- Outer cover of a robotic mower. It floats, so that any bump moves it: 5 mm forward, 10 mm back.
- Datum: ground under the rear axle, nose toward -y.
- Chassis beneath: 286 mm wide, 301 over its screw bosses; top at z = 180, with ribs up to z = 189; a hood up to z = 224.
- Wheels: inner faces at x = ±169, y = ±110; their axles leave the chassis at z = 110.
- Four ball studs, seats at z = 208: (±113, -322), (±114, 10).
- Mast tower through the roof at (0, -145), 74 × 46 mm; it guides and stops the shell.
- Mast on that tower: its foot, 99 mm wide and from y = -225 to -93, stands 0.8 mm above a trough in the roof at rest, and 0.4 mm with the shell 5 mm forward, as the trough rises toward the tail.
- Control panel, corners (±66, -16) and (±78, 74); screw seats at z = 231: (±80, 2), (±87, 54).
- Magnet 10 × 3 mm at (0, -440), underside at z = 184.
- Dock prongs enter at x = ±21, z = 125.
- Rubber strip round the nose, z = 78.5 to 95.
- Bumps of 1.9 J; sun and hose; 6,000 a year.

With nine fixing points inside and a visible face outside, this is one injection moulding. ASA keeps its colour in the sun, so it needs no paint. The wall is 3 mm, and the skirt leans 1.5° to leave the mould.

Between the wheels the shell narrows to about 315 mm, which leaves 11 mm a side. There and at the tail it is cut away below z = 172, so that it lifts off over the axles. Elsewhere the skirt ends at z = 75.

The tower's slot is 75.4 × 61.3 mm. That gives about 0.6 mm a side as a guide and 15 mm lengthwise, the whole bump stroke, so no other stop is needed.

Bosses under the roof take the studs, the panel screws and the magnet. A lip carries the rubber strip, and a raised block on each flank closes its end. Two openings, 36.5 × 20 mm, admit the dock's prongs; they face forward, so the mould has one slide. The sprue sits under the mast, out of sight.

The part in FreeCAD (millimetres):

```python
"""Shell."""

import math
import FreeCAD as App
import Part
from FreeCAD import Vector

WALL = 3
SIDES = (1, -1)
PILOT_4 = 3.2
BOSS_4 = 8.4
PILOT_3 = 2.4
BOSS_3 = 6.4
CORNER_R, ROOT_R = 1.5, 0.75  # inside corners of the mouldings: between walls, and at the roots of ribs and bosses
SHELL_STATIONS = [
    (0, -521, 163, 0, -503, 182, 112, 3.5), (55, -519, 163, 48, -502, 182, 112, 3.5), (98, -514, 163, 85, -498, 182, 112, 3.5),
    (127, -502, 165, 110, -488, 184, 112, 3.5), (145, -483, 168, 125, -473, 188, 113, 3.5), (155, -459, 172, 134, -452, 193, 138, 3.5),
    (163, -435, 175, 141, -429, 198, 139, 3.5), (176, -383, 182, 154, -378, 208, 139, 3.5), (188, -301, 192, 167, -299, 220, 139, 3.5),
    (195, -245, 199, 174, -247, 225, 139, 3.5), (193, -228, 200, 172, -235, 226, 139, 3.5), (178, -205, 201, 157, -213, 229, 139, 3.5),
    (163, -182, 202, 141, -189, 233, 139, 3.5), (158, -166, 203, 135, -170, 235, 139, 0), (157, -145, 204, 135, -146, 237, 139, 0),
    (157, -60, 210, 139, -60, 241, 139, 0), (156, 40, 213, 139, 34, 242, 139, 0), (152, 74, 213, 133, 60, 240, 139, 0),
    (136, 96, 213, 120, 73, 241, 139, 0), (108, 104, 213, 98, 77, 243, 139, 0), (55, 107, 213, 50, 79, 244, 139, 0), (0, 108, 213, 0, 80, 245, 139, 0)]
ROOF_ROWS = [(130, 241, 0.04), (50, 247, 0.06), (-30, 250, 0.1), (-110, 249.5, 0.15), (-190, 244.5, 0.15), (-270, 234.5, 0.11), (-350, 221.5, 0.08), (-430, 204, 0.06), (-510, 181.5, 0.05), (-590, 152, 0.03)]
SPINE_X, SPINE_SAG = 72, 1.5  # outside, the creases of roof and chamfer are left sharp
CREASE_FACET = 1.2  # inside, a facet fills the notch of each of the chamfer's creases
SKIRT_Z, SKIRT_LEAN, SKIRT_DATUM = 75, 0.026, 200  # the skirt has 1.5 degrees of draft
ARCH = [(150, 40, 0), (150, 173, 0), (-104, 172, 34), (-121, 40, 0)]
STRIP_Z, STRIP_TOP, STRIP_END, STRIP_THICK, STRIP_STOP = 78.5, 95, -265, 7, -226
SLOT_Z, SLOT_HIGH, SLOT_X = 125, 20, (3.5, 40)
CHANNEL_X, CHANNEL_Y, CHANNEL_Z, CHANNEL_RISE = 52, -225, 236.5, 0.087
BUMP = (-5, 10)  # travel of the floating shell, forward and back
POSTS = [(s * x, y) for x, y in ((113, -322), (114, 10)) for s in SIDES]
STUD_Z = 208
BUMP_MAGNET, GATE_PIP = (0, -440, 184), (0, -112.5, 250.5)
PANEL = [(66, -16, 9), (78, 74, 4), (-78, 74, 4), (-66, -16, 9)]
PANEL_Z = 245
CONSOLE_EAR_Z = 231
CONSOLE_SCREWS, PANEL_COLLAR = [(s * x, y) for x, y in ((80, 2), (87, 54)) for s in SIDES], 240
TOWER = (72, 44, 7, 0, -145)


def mirrored(half):
    return [*half, *[(-x, *rest) for x, *rest in half[::-1]]]


def rect(w, h, r, x=0, y=0):
    return [(x + a * w / 2, y + b * h / 2, r) for a, b in ((1, -1), (1, 1), (-1, 1), (-1, -1))]


def outline(corners, grow=0, z=0):
    """A closed outline through corners (x, y, radius), moved outward by grow."""
    points, ends = [Vector(x, y, z) for x, y, _ in corners], []
    hand = math.copysign(1, sum(a.x * b.y - b.x * a.y for a, b in zip(points, points[1:] + points[:1])))
    for k, p in enumerate(points):
        a, b = (p - points[k - 1]).normalize(), (points[(k + 1) % len(points)] - p).normalize()
        turn = math.atan2(a.cross(b).z, a.dot(b))
        p = p + Vector(a.y + b.y, -a.x - b.x, 0) * (hand * grow / (1 + a.dot(b)))
        r = corners[k][2] and max(corners[k][2] + grow * hand * math.copysign(1, turn), 0.3)
        back = r * math.tan(abs(turn) / 2)
        ends.append((p - a * back, p + (b - a).normalize() * (r / math.cos(turn / 2) - r), p + b * back) if r else (p,))
    edges = []
    for k, end in enumerate(ends):
        edges += [Part.Arc(*end).toShape()] if len(end) > 1 else []
        edges.append(Part.makeLine(end[-1], ends[(k + 1) % len(ends)][0]))
    return Part.Wire(edges)


def stepped(corners, levels):
    """A solid of one outline that stands grow outside it at each of the levels (z, grow)."""
    return Part.makeLoft([outline(corners, grow, z) for z, grow in levels], True, True)


def prism(corners, z0, z1, draft=0, grow=0):
    """The outline at z0, drawn to z1 and narrowing by the draft."""
    if not draft:
        return Part.Face(outline(corners, grow, z0)).extrude(Vector(0, 0, z1 - z0))
    return stepped(corners, sorted([(z0, grow), (z1, grow - abs(z1 - z0) * math.tan(math.radians(draft)))]))


def across(corners, half):
    """A side outline (y, z, radius), drawn across from x = -half to half."""
    solid = prism(corners, -half, half)
    solid.Placement = App.Placement(Vector(0, 0, 0), App.Rotation(Vector(1, 1, 1), 120))
    return solid


def ahead(corners, y0, y1):
    """A front outline (x, z, radius), drawn from y0 to y1."""
    solid = prism(corners, -y0, -y1)
    solid.Placement = App.Placement(Vector(0, 0, 0), App.Rotation(Vector(1, 0, 0), 90))
    return solid


def sharp_edges(part, hand, where):
    """The edges at which two faces meet sharply, in a ridge (hand 1) or a groove (hand -1), and whose middle lies where asked."""
    sides = {}
    for face in part.Faces:
        for edge in face.Edges:
            if edge.Degenerated:
                continue
            t = edge.getParameterByLength(edge.Length / 2)
            at = edge.valueAt(t)
            if where(at):
                way = edge.tangentAt(t) * (-1 if edge.Orientation == "Reversed" else 1)
                normal = face.normalAt(*face.Surface.parameter(at))
                sides.setdefault(edge.hashCode(), []).append((edge, way, normal))
    found = []
    for pair in sides.values():
        if len(pair) == 2:
            (edge, way, a), (_, _, b) = pair
            if math.degrees(a.getAngle(b)) > 30 and hand * a.cross(b).dot(way) > 0:
                found.append(edge)
    return found


def inside_corners(part, where=lambda at: True):
    return sharp_edges(part, -1, where)


def outside_corners(part, where=lambda at: True):
    return sharp_edges(part, 1, where)


def on_level(*heights):
    return lambda at: any(abs(at.z - z) < 0.01 for z in heights)


def close_to(places, reach):
    return lambda at: any(math.dist((at.x, at.y), place[:2]) < reach for place in places)


def peg(d, z0, z1, draft=0):
    """A round peg, d across at z0, narrowing toward z1 by the draft."""
    high = abs(z1 - z0)
    return Part.makeCone(d / 2, d / 2 - high * math.tan(math.radians(draft)), high, Vector(0, 0, z0), Vector(0, 0, z1 - z0))


def boss(d, root, tip):
    """A moulded boss, d across at its tip."""
    return peg(d, tip, root, -0.6)


def pilot(d, mouth, end):
    """A cored hole, d across at half its depth."""
    return peg(d + abs(end - mouth) * math.tan(math.radians(0.55)), mouth, end, 0.55)


def each(places, *solids):
    """Copies of the solids at each of the places (x, y)."""
    return [solid.translated(Vector(x, y, 0)) for x, y in places for solid in solids]


def faired(rows, count):
    """Rows at even steps along the plan of their first two sizes, on curves that never overshoot."""
    steps = [math.dist(a[:2], b[:2]) for a, b in zip(rows, rows[1:])]
    rates = [[(v - u) / h for u, v in zip(a, b)] for a, b, h in zip(rows, rows[1:], steps)]
    level = lambda rate: [v if k in (0, 3) else 0 for k, v in enumerate(rate)]
    slopes = [level(rates[0]), *([(p * j + q * h) / (h + j) if k in (0, 1, 3, 4) and p * q > 0 and max(p / q, q / p) < 3 else 2 * p * q / (p + q) if p * q > 0 else 0
                                  for k, (p, q) in enumerate(zip(a, b))] for a, b, h, j in zip(rates, rates[1:], steps, steps[1:])), level(rates[-1])]
    starts, out = [0], []
    for step in steps:
        starts.append(starts[-1] + step)
    for i in range(count):
        s = starts[-1] * i / (count - 1)
        k = max(k for k in range(len(steps)) if starts[k] <= s)
        t, h = (s - starts[k]) / steps[k], steps[k]
        out.append([(1 + 2 * t) * (1 - t) ** 2 * a + t * (1 - t) ** 2 * h * p + t * t * (3 - 2 * t) * b + t * t * (t - 1) * h * q for a, b, p, q in zip(rows[k], rows[k + 1], slopes[k], slopes[k + 1])])
    return out


def shell_plan():
    """For each station: the chamfer's lower and upper edge, the way outward, the band's height and its stand-out."""
    rows = faired(SHELL_STATIONS, 84)
    ways = [Vector(0, -1, 0), *(Vector(b[1] - a[1], a[0] - b[0], 0).normalize() for a, b in zip(rows, rows[2:])), Vector(0, 1, 0)]
    return [(Vector(*r[:3]), Vector(*r[3:6]), way, *r[6:]) for r, way in zip(rows, ways)]


def on_wall(low, way, z, out):
    return Vector(low.x, low.y, z) + way * (out + (SKIRT_DATUM - z) * SKIRT_LEAN)


def spline(points, start, end):
    """A curve through the points at even parameters, with the given end tangents."""
    curve = Part.BSplineCurve()
    curve.interpolate(Points=points, Parameters=[float(k) for k in range(len(points))], InitialTangent=start, FinalTangent=end)
    return curve.toShape()


def girth(points):
    """A line all round the shell through the points of its left half."""
    nose, tail = Vector((points[1] - points[0]).Length, 0, 0), Vector(-(points[-1] - points[-2]).Length, 0, 0)
    left = spline(points, nose, tail)
    right = spline([Vector(-p.x, p.y, p.z) for p in points[::-1]], tail, nose)
    return Part.Wire([left, right])


def belt(levels):
    """A solid that follows the skirt band and stands out from it at each of the levels (z, out)."""
    plan = shell_plan()
    return Part.makeLoft([girth([on_wall(low, way, z, band + out) for low, _, way, _, band in plan]) for z, out in levels], True, True)


def roof(inset, spine=SPINE_X):
    sections = []
    for y, crown, fall in ROOF_ROWS:
        top, edge = crown - inset * 1.02, crown - inset * 1.02 - SPINE_SAG * (spine / SPINE_X) ** 2
        corners = [Vector(spine, y, edge), Vector(230, y, edge - fall * (230 - spine)), Vector(230, y, 30)]
        corners += [Vector(-p.x, p.y, p.z) for p in corners[::-1]]
        sections.append(Part.Wire([*(Part.makeLine(a, b) for a, b in zip(corners, corners[1:])), Part.Arc(corners[-1], Vector(0, y, top), corners[0]).toShape()]))
    return Part.makeLoft(sections, True, False, False, 8)


def channel_z(y):
    return CHANNEL_Z + (y - CHANNEL_Y) * CHANNEL_RISE


def channel(inset):
    """The shallow trough that the mast stands in."""
    rise = []
    for y in (-345, -40):
        section = outline(mirrored([(CHANNEL_X + inset * 0.4, 0, 0), (CHANNEL_X + 14 + inset * 0.4, 14, 0)]))
        section.Placement = App.Placement(Vector(0, y, channel_z(y) - inset), App.Rotation(Vector(1, 0, 0), 90))
        rise.append(section)
    return Part.makeLoft(rise, True, True)


def blunted(start, end, top, cut):
    """Points up the chamfer from start toward end, with a facet that cuts back each of its creases: the skirt's, and that under the roof top."""
    way = (end - start).normalize()
    edge = max((v.Point for v in Part.makeLine(start, start + way * 200).common(top).Vertexes), key=lambda p: p.z)
    face = min(top.Faces, key=lambda face: face.distToShape(Part.Vertex(edge))[0])
    normal = face.normalAt(*face.Surface.parameter(edge))
    along = (way - normal * way.dot(normal)).normalize()
    return start - Vector(0, 0, cut), start + way * cut, edge - way * cut, edge - way * cut + (way + along).normalize() * (6 * cut)


def shell_form(inset, bottom, blunt=0):
    """The shell as a solid, inset under its skin; its chamfer's creases may be blunted."""
    plan, sink = shell_plan(), Vector(0, 0, -0.42 * inset)
    crease = [on_wall(low, way, low.z, -inset) + sink for low, _, way, _, _ in plan]
    over = [p + (high - low) * 1.45 for p, (low, high, *_) in zip(crease, plan)]
    top = roof(inset)
    slope = [list(row) for row in zip(*(blunted(p, q, top, blunt) for p, q in zip(crease, over)))] if blunt else [crease, over]
    girths = [[on_wall(low, way, bottom, band - inset) for low, _, way, _, band in plan],
              [on_wall(low, way, z - 4, band - inset) + sink for low, _, way, z, band in plan],
              [on_wall(low, way, z, -inset) + sink for low, _, way, z, _ in plan],
              *slope, [Vector(p.x, p.y, 275) for p in slope[-1]]]
    form = Part.makeLoft([girth(g) for g in girths], True, True)
    return form.common(top).cut(channel(inset))


def nose_slots(y0, y1):
    low, high = SLOT_Z - SLOT_HIGH / 2, SLOT_Z + SLOT_HIGH / 2
    return [ahead([(s * SLOT_X[0], low, 3), (s * SLOT_X[1], low, 9), (s * SLOT_X[1], high, 9), (s * SLOT_X[0], high, 3)], y0, y1) for s in SIDES]


def panel_window():
    return stepped(PANEL, [(232, 0.3), (PANEL_Z - 0.5, 0.5), (PANEL_Z + 9.5, 7)])


def panel_collar():
    """The collar round the console; its root runs out into the roof's underside in a radius."""
    room = roof(WALL - 0.1, spine=100).cut(prism(PANEL, 252, 237, 15, 6.5))
    room = room.makeFillet(CORNER_R, outside_corners(room, lambda at: at.z > PANEL_COLLAR - 2 and math.hypot(at.x, at.y - 30) < 97))
    return prism(PANEL, PANEL_COLLAR, 252, grow=8).cut(room)


def mast_opening():
    """A slot round the tower, under the mast: the shell slides along it, swings about it, and stops on its ends."""
    wide, long, r, x, y = TOWER
    return prism(rect(wide + 3.4, long + BUMP[1] - BUMP[0] + 2.3, r + 1, x, y - sum(BUMP) / 2), 228, 256)


room = shell_form(WALL, SKIRT_Z - 10, blunt=CREASE_FACET)
room = room.makeFillet(CORNER_R, outside_corners(room, lambda at: at.z > 220 and abs(at.x) < SPINE_X and at.y < 0))  # under the channel's banks
strip_room = belt([(SKIRT_Z - 8, STRIP_THICK - WALL), (STRIP_TOP - 4, STRIP_THICK - WALL), (STRIP_TOP - 2, -WALL - 1)])
strip_room = strip_room.common(prism(rect(440, STRIP_STOP - STRIP_END - 2 * WALL, 0, 0, (STRIP_END + STRIP_STOP) / 2), 60, 100, 1))
room = room.fuse(strip_room).removeSplitter()
room = room.cut(panel_collar())
room = room.cut(each(POSTS, boss(BOSS_4 + 0.4, 250, STUD_Z)))
room = room.cut(each(CONSOLE_SCREWS, boss(BOSS_3, 250, CONSOLE_EAR_Z)))
room = room.cut(each([BUMP_MAGNET[:2]], boss(13.4, 210, BUMP_MAGNET[2])))

shell = shell_form(0, SKIRT_Z)
shell = shell.makeFillet(CORNER_R, inside_corners(shell, lambda at: at.z > 220))
lip = belt([(SKIRT_Z, 4.6), (STRIP_Z, 4.6)]).common(prism(rect(440, 300, 0, 0, STRIP_END - 148), 60, 100))  # lip under the bumper strip
shell = shell.fuse(lip).removeSplitter()
strip = belt([(SKIRT_Z, STRIP_THICK), (STRIP_TOP - 1, STRIP_THICK), (STRIP_TOP + 2, -1)])
strip = strip.common(prism(rect(440, STRIP_STOP - STRIP_END, 0, 0, (STRIP_END + STRIP_STOP) / 2), SKIRT_Z - 1, 100, 1))
shell = shell.fuse(strip).removeSplitter()
shell = shell.fuse(peg(7, 0, -4.5, -3).translated(Vector(*GATE_PIP))).removeSplitter()  # takes the sprue under the mast
shell = shell.cut(room)
shell = shell.makeFillet(CORNER_R, inside_corners(shell, on_level(STRIP_Z)))
shell = shell.makeFillet(ROOT_R, inside_corners(shell, close_to([*POSTS, BUMP_MAGNET], 8)) + inside_corners(shell, close_to(CONSOLE_SCREWS, 4)))
shell = shell.makeFillet(CORNER_R, inside_corners(shell, lambda at: at.z < STRIP_TOP - 2 and STRIP_END + 2 < at.y < STRIP_STOP - 2))
shell = shell.cut([across(ARCH, 230), *nose_slots(-540, -510), panel_window(), mast_opening()])
shell = shell.cut([pilot(PILOT_4, STUD_Z, 218.3 if y < 0 else 239).translated(Vector(x, y, 0)) for x, y in POSTS])
shell = shell.cut(each(CONSOLE_SCREWS, pilot(PILOT_3, CONSOLE_EAR_Z, 242.5)))
magnet_hole = Part.makeCylinder(5.05, 3).fuse(Part.makeCone(4, 3.8, 11, Vector(0, 0, 3)))
shell = shell.cut(magnet_hole.translated(Vector(*BUMP_MAGNET))).removeSplitter()

result = shell
Part.show(result)
```
